The cage carries the induced current in the rotor of a two-pole motor that runs at about 3,450 rpm and must reach 0.35 N m. It fills 18 closed slots through a steel core 43.4 mm across and 40 mm long; each slot is pear shaped, between circles of 1.85 mm radius at 19.4 mm from the axis and 1 mm radius at 14.5 mm, and twists 15° from end to end. Beyond the core, a 16.5 mm shaft collar passes through one end, the stator's coils begin at 25.5 mm radius, and the nearest bearing is 17 mm from the core's face; 4,000 a year.

Bars and end rings are die cast in one shot through the core, which leaves no joints to heat up. A380 casts well but conducts less than pure aluminium, so the rings must be generous.

Each bar has about 21 mm² of section. With 18 bars and two poles, a ring carries 1 / (2 sin 10°) = 2.9 times a bar's current, so equal loading would need about 60 mm². The rings run from 19 to 43 mm diameter and are 7 mm high: 12 × 7 = 84 mm², of which the sloped sides and rounded edges leave about 81 mm².

The 19 mm bore clears the shaft's collar by 1.25 mm, and the outside stays just within the core's diameter. The rings' sides slope a little and their outer edges are rounded, for release from the die. The rotor is balanced after casting.

The part in CadQuery (millimetres):

```python
"""Rotor cage. Bars and rings are sized for A380, which conducts less than pure rotor aluminium"""

from math import cos, radians, sin
import cadquery as cq

CORE_L = 40
BARS, BAR_TOP, BAR_FOOT, SKEW = 18, (19.4, 1.85), (14.5, 1), 15  # a pear-shaped bar's two circles, as place and radius
RING_BORE, RING_D, RING_H = 19, 43, 7


def polar(r, angle):
    return r * cos(radians(angle)), r * sin(radians(angle))


def rotor_bars():
    """Deep bars between parallel teeth."""
    half = 180 / BARS
    top, foot = [
        [(x + dx, dy) for dx, dy in (polar(r, side * (90 + half)) for side in (1, -1))]
        for x, r in (BAR_TOP, BAR_FOOT)
    ]
    bar = (
        cq.Workplane("XY")
        .moveTo(*top[1])
        .threePointArc((sum(BAR_TOP), 0), top[0])
        .lineTo(*foot[0])
        .threePointArc((BAR_FOOT[0] - BAR_FOOT[1], 0), foot[1])
        .close()
        .twistExtrude(CORE_L, SKEW)
    )
    return [bar.rotate((0, 0, 0), (0, 0, 1), k * 360 / BARS) for k in range(BARS)]


inner, outer = RING_BORE / 2, RING_D / 2
ring = (
    cq.Workplane("XZ")
    .polyline([(inner, 0), (outer, 0), (outer - 0.3, -RING_H), (inner + 0.5, -RING_H)])
    .close()
    .revolve(360, (0, 0, 0), (0, 1, 0))
    .faces("<Z")
    .edges()
    .fillet(1)
)
cage = ring.union(ring.mirror("XY", (0, 0, CORE_L / 2)))
for bar in rotor_bars():
    cage = cage.union(bar)

result = cage
```
